This is the upright axis of a spring-loaded wheel arm on a rail trolley, which swings by only 1.5° but all day long. Heights are in mm from the arm's underside. Two welded lugs with reamed 16 mm bores stand at −12.1 to −2.1 and 37.7 to 47.7, and between them the arm turns on two bronze bushes of 16.05 bore, the upper one centred near 28. The wheel pushes above the arm, so the upper lug takes up to 2,000 N and the lower one 1,000 N the other way. It must come out upward for service, without a press, and not work loose. There are two arms a robot, hence 240 a year, in wet coal dust.

Bending between upper lug and bush decides the size: 2,000 N over about 15 mm is 30 N m, and on 16 mm diameter that gives 75 MPa. Hardened and tempered 42CrMo4 carries this easily and wears well against bronze. The pin is turned from bar and zinc plated.

Its shank is 15.97 mm, which slides into the lugs by hand and runs free in the bushes. A head of 22 × 4 mm rests on the upper lug, so gravity holds the pin in place even if its clip is lost. Below the lower lug, 0.6 mm clear of it, is a groove 1.35 mm wide and 12 mm in diameter for a standard E-clip. The groove lies outside the loaded length. The tip runs 3.65 mm past the groove and has a 1 mm chamfer to find the bores.

CAD program (OpenSCAD, mm):

```openscad
// Hinge pin.

$fn = 96;

ARM_T = 35;
HINGE_D = 16;
BUSH_FLANGE = 2;
LUG_T = 10;

LUG_Z = [-BUSH_FLANGE - 0.1 - LUG_T, ARM_T + BUSH_FLANGE + 0.7];  // room for the welded lugs to stray
HINGE_GROOVE = LUG_Z[0] - 0.6;

module pin(d, top, groove, groove_d = 12, groove_w = 1.35, head_d = 22, head_t = 4, tip_chamfer = 1, head_chamfer = 0.5) {
    bottom = groove - 5;
    head_top = top + head_t;

    rotate_extrude()
        polygon([
            [0, bottom],
            [d / 2 - tip_chamfer, bottom],
            [d / 2, bottom + tip_chamfer],
            [d / 2, groove - groove_w],
            [groove_d / 2, groove - groove_w],
            [groove_d / 2, groove],
            [d / 2, groove],
            [d / 2, top],
            [head_d / 2, top],
            [head_d / 2, head_top - head_chamfer],
            [head_d / 2 - head_chamfer, head_top],
            [0, head_top]
        ]);
}

pin(d = HINGE_D - 0.03, top = LUG_Z[1] + LUG_T, groove = HINGE_GROOVE);
```
